Job: take a servo motor's torque down to the large gear that turns a robot about its base. The motor gives 26 N m rated and 65 N m at peak, at up to 3,000 rpm, in both directions.

From the motor's flange face, along its shaft:

- shaft Ø35 with a 10 × 8 key, from 7 to 79 mm, with an M12 thread in its end;
- open ball bearing 55 × 90 × 18 from 98 to 116 mm; its outer ring floats in the housing, and it is fitted from the motor's end;
- mating gear, module 2.5, 110 teeth, from 158 to 183 mm, centre distance 170 mm;
- the housing's bore is Ø84 round the teeth, and its floor is at 188 mm.

It all runs in grease. 200 pieces a year.

The centre distance and the mate fix 26 teeth. The problem is length: the teeth begin 77 mm past the end of the motor's shaft. So pinion and extension are one sleeve, 178 mm long, with the bearing's journal on it.

From the motor's side the hub is Ø54, so the bearing slides over it to a journal of Ø55.01. A Ø58 shoulder backs it through a 3 mm support ring. That shoulder is below the tooth root, 58.75 mm, so the hob runs out freely.

The teeth are 29 mm wide, 2 mm past the mate at each end. At peak they carry 65 / 0.0325 = 2.0 kN.

The pinion goes in on the motor, so its teeth slide endwise into the mate. With square ends, hard edges would meet there, so the tips have a 1 mm chamfer. The end away from the motor needs it, and both ends get it in the same turning; the 2 mm past the mate leaves room for it.

The keyway runs the full length, because it is broached. A Ø46 recess, 17 mm deep, hides the head and washer of the long M12 screw within the housing's last 20 mm. The steel is 16MnCr5, case-hardened for the teeth, with bore and journal ground afterwards.

CAD program (CadQuery, mm):

```python
"""Turret pinion."""

from math import acos, cos, radians, sin, tan
import cadquery as cq

LEAD = 1  # lead-in of seats and spigots
TIGHT = 0.012  # the interference of a ball bearing's rings, on the diameter (k5 and N7, with C3 clearance)
MOTOR_1_Z = 565
PINION_BEARING_AT = 98
TURRET_MODULE, TURRET_TEETH, TURRET_GEAR_Z, TURRET_GEAR_WIDE = 2.5, 26, 382, 25
BACKLASH = 0.06  # each gear's share of the backlash; the flanks are hobbed and not ground after hardening
KEYS = {35: (10, 8, 5)}  # DIN 6885: wide, high, sunk
BEARINGS = {"6011": (55, 90, 18)}
RINGS = {"Support ring 55": (55, 68, 3)}  # DIN 988
MOTOR_SHAFT = 35
SHAFT_SHOULDER = 7


def tooth_angle(module, teeth, radius, play=BACKLASH):
    """Half a 20 degree involute tooth's angle at that radius."""
    pitch, pressure = module * teeth / 2, radians(20)
    there = acos(min(1, pitch * cos(pressure) / radius))
    return radians(90 / teeth) - play / 2 / pitch + tan(pressure) - pressure - tan(there) + there


def flank(module, teeth, play=BACKLASH):
    pitch = module * teeth / 2
    return [(r, tooth_angle(module, teeth, r, play)) for r in (pitch - 1.25 * module, pitch, pitch + module)]


def toothed(sketch, teeth, side):
    """Draws a gear's outline from three points (radius, half angle) of a flank; a tooth lies on +x."""
    step = radians(360 / teeth)
    spot = lambda radius, angle: (radius * cos(angle), radius * sin(angle))
    (root, wide), (pitch, half), (tip, land) = side
    sketch = sketch.moveTo(*spot(root, -wide))
    for k in range(teeth):
        at = k * step
        sketch = (
            sketch.threePointArc(spot(pitch, at - half), spot(tip, at - land))
            .threePointArc(spot(tip, at), spot(tip, at + land))
            .threePointArc(spot(pitch, at + half), spot(root, at + wide))
            .threePointArc(spot(root, at + step / 2), spot(root, at + step - wide))
        )
    return sketch.close()


def keyway_top(d):
    return d / 2 + KEYS[d][1] - KEYS[d][2] + 0.3


low, high = MOTOR_1_Z - TURRET_GEAR_Z - TURRET_GEAR_WIDE - 2, MOTOR_1_Z - TURRET_GEAR_Z + 2  # of the teeth
first = SHAFT_SHOULDER
tip = TURRET_MODULE * (TURRET_TEETH + 2) / 2
bore, hub, shoulder = MOTOR_SHAFT / 2, 54 / 2, 58 / 2
recess, recess_depth = 46 / 2, 17  # at the upper end
journal = (BEARINGS["6011"][0] + TIGHT) / 2
start, end = PINION_BEARING_AT, PINION_BEARING_AT + BEARINGS["6011"][2] + RINGS["Support ring 55"][2]
edge = 0.5

# Profile (r, z)
profile = [
    (bore, first + edge),
    (bore + edge, first),
    (hub - edge, first),
    (hub, first + edge),
    (hub, start - 4),
    (journal, start - 1),
    (journal, end),
    (shoulder, end),
    (shoulder, low),
    (tip - LEAD, low),
    (tip, low + LEAD),
    (tip, high - LEAD),
    (tip - LEAD, high),
    (recess + edge, high),
    (recess, high - edge),
    (recess, high - recess_depth),
    (bore, high - recess_depth),
]
wheel = cq.Workplane("XZ").polyline(profile).close().revolve(360, (0, 0, 0), (0, 1, 0))

# Tooth gaps
gaps = cq.Workplane("XY", origin=(0, 0, low)).circle(TURRET_MODULE * (TURRET_TEETH + 4) / 2)
gaps = toothed(gaps, TURRET_TEETH, flank(TURRET_MODULE, TURRET_TEETH)).extrude(high - low)
wheel = wheel.cut(gaps)

# Keyway
keyway = (
    cq.Workplane("XY", origin=(0, 0, first))
    .center(keyway_top(MOTOR_SHAFT) / 2, 0)
    .rect(keyway_top(MOTOR_SHAFT), KEYS[MOTOR_SHAFT][0])
    .extrude(high - first)
)

result = wheel.cut(keyway)
```
